- Turns the glass code disc of a motor's encoder. Datum: the front face of its first bearing, z = 0, positive rearward.
- Bearings: two 10 x 19 x 5, at z = 0 and 6.2, with a 15 N wave washer between their outer rings. The inner rings are bonded on with retaining compound and must stay loaded while it cures.
- Drive: a plastic coupling disc in front, with a slot 5 wide from z = -5.1 to -1.9. No play allowed.
- Code disc: bore 18, outside 33, 1 thick, front face at z = 13.2. Its tracks must run true within 0.003 mm.
- A magnet, 6 across and 2.5 thick, sits on the axis and faces sensors on a board at z = 16.6.
- A fixed hub ends at z = 10.5.
- Up to 100 °C, 3000 rpm, 12,000 a year.

No turned seat centres glass within 0.003 mm, so the spindle leaves that to assembly. Its pilot is 17.7 mm in the disc's 18 mm bore: 0.15 all round to nudge the tracks true before gluing. A flange 23 across gives the disc a flat seat.

I turn it from 303 stainless bar, which machines freely and does not draw off the magnet's field. The magnet lies in a pocket 6.1 across in the rear end, 2 mm from the board.

- The journal is 9.98 mm, which leaves 0.02 for the bond.
- A collar 12 across and 0.5 thick touches only the rear bearing's inner ring, and keeps the flange off the outer one.
- A circlip groove of 9.6 mm just ahead of the first bearing lets a clip hold the preload while the compound cures.
- The front end is milled to a tang 5.03 wide, so the coupling's slot pinches it. Each flat is held within 0.009.

CAD program (build123d, mm):

```python
"""Encoder spindle, drawn at its place in the motor: the brief's z = 0 is z = 145 here, and rearward is positive in both."""

from build123d import *

LEAD_IN = 0.5
MOUTH = 0.3  # chamfer on the pilot's rear edge
COUPLING_L = 8
COUPLING_SLOT = 5
COUPLING_FLOAT = 0.8
TANG_AT, TANG_W, TANG_L = 134.3, COUPLING_SLOT + 0.03, 3.2
COUPLING_AT = TANG_AT + COUPLING_FLOAT
SPINDLE_AT = COUPLING_AT + COUPLING_L - TANG_L
SPINDLE_BEARING, SPINDLE_BEARING_AT, SPINDLE_WAVE_H = (10, 19, 5), 145, 1.2  # two 6800, pushed apart by a wave washer
BOND_PLAY = 0.02  # their four rings are bonded with anaerobic retaining compound for 150 C
SPINDLE_REAR_AT = SPINDLE_BEARING_AT + SPINDLE_BEARING[2] + SPINDLE_WAVE_H
SPINDLE_COLLAR_AT = SPINDLE_REAR_AT + SPINDLE_BEARING[2]
SPINDLE_CLIP = (9.6, 1.1, 1, 3.3, 1.8)  # DIN 471
SPINDLE_COLLAR, SPINDLE_FLANGE, SPINDLE_PILOT_L = (12, 0.5), (23, 1.5), 1.4  # diameter, thickness
CODE_DISC_AT = SPINDLE_COLLAR_AT + SPINDLE_COLLAR[1] + SPINDLE_FLANGE[1]
CODE_DISC_BORE = 18
CENTRING_PLAY = 0.3
TURN_MAGNET = (6, 2.5)
TAIL_D = 14


def outline(points, plane=Plane.XY):
    """A closed outline; a third number rounds that corner."""
    if sum(a[0] * b[1] - b[0] * a[1] for a, b in zip(points, points[1:] + points[:1])) < 0:
        points = points[::-1]
    with BuildSketch(plane) as sketch:
        Polygon(*[p[:2] for p in points], align=None)
        for x, y, radius in (p for p in points if len(p) == 3):
            fillet(sketch.vertices().sort_by_distance((x, y, 0))[0], radius)
    return sketch.sketch


def section(points):
    """Half a section of a round piece, from (radius, z) points."""
    return outline(points, Plane.XZ)


def ring_section(inner, outer, low, high, edge=0):
    if not edge:
        return section([(inner, low), (outer, low), (outer, high), (inner, high)])
    return section([(inner, low + edge), (inner + edge, low), (outer - edge, low), (outer, low + edge), (outer, high - edge), (outer - edge, high), (inner + edge, high), (inner, high - edge)])


def mouths(points, z, front=False):
    """Places for holes that are drilled from behind, or from the front."""
    return [Location((x, y, z), (180 if front else 0, 0, 0)) for x, y in points]


SPINDLE_R, SPINDLE_PILOT_R, SPINDLE_END_AT = (SPINDLE_BEARING[0] - BOND_PLAY) / 2, (CODE_DISC_BORE - CENTRING_PLAY) / 2, CODE_DISC_AT + SPINDLE_PILOT_L  # the journal is 9.98 across, for the bond
SPINDLE_FLANGE_AT, MAGNET_POCKET_D = CODE_DISC_AT - SPINDLE_FLANGE[1], TURN_MAGNET[0] + 0.1
SPINDLE_FRONT = [(SPINDLE_R - LEAD_IN, SPINDLE_AT), (SPINDLE_R, SPINDLE_AT + LEAD_IN), (SPINDLE_R, SPINDLE_COLLAR_AT), (SPINDLE_COLLAR[0] / 2, SPINDLE_COLLAR_AT),
                 (SPINDLE_COLLAR[0] / 2, SPINDLE_FLANGE_AT), (SPINDLE_FLANGE[0] / 2, SPINDLE_FLANGE_AT)]
SPINDLE_REAR = [(SPINDLE_PILOT_R - MOUTH, SPINDLE_END_AT), (SPINDLE_PILOT_R, SPINDLE_END_AT - MOUTH), (SPINDLE_PILOT_R, CODE_DISC_AT), (SPINDLE_FLANGE[0] / 2, CODE_DISC_AT)]
SPINDLE_GROOVE = (SPINDLE_CLIP[0] / 2, SPINDLE_BEARING_AT - SPINDLE_CLIP[2], SPINDLE_CLIP[1])

root, station, width = SPINDLE_GROOVE
with BuildPart() as spindle:
    revolve(section([(0, SPINDLE_AT), *SPINDLE_FRONT, *SPINDLE_REAR[::-1], (0, SPINDLE_END_AT)]), Axis.Z)
    revolve(ring_section(root, SPINDLE_FLANGE[0], station, station + width), Axis.Z, mode=Mode.SUBTRACT)
    with Locations([(s * (TANG_W + TAIL_D) / 2, 0, SPINDLE_AT) for s in (1, -1)]):
        Box(TAIL_D, TAIL_D, TANG_L, align=(Align.CENTER, Align.CENTER, Align.MIN), mode=Mode.SUBTRACT)
    with Locations(mouths([(0, 0)], SPINDLE_END_AT)):
        Hole(MAGNET_POCKET_D / 2, TURN_MAGNET[1])

result = spindle.part
```
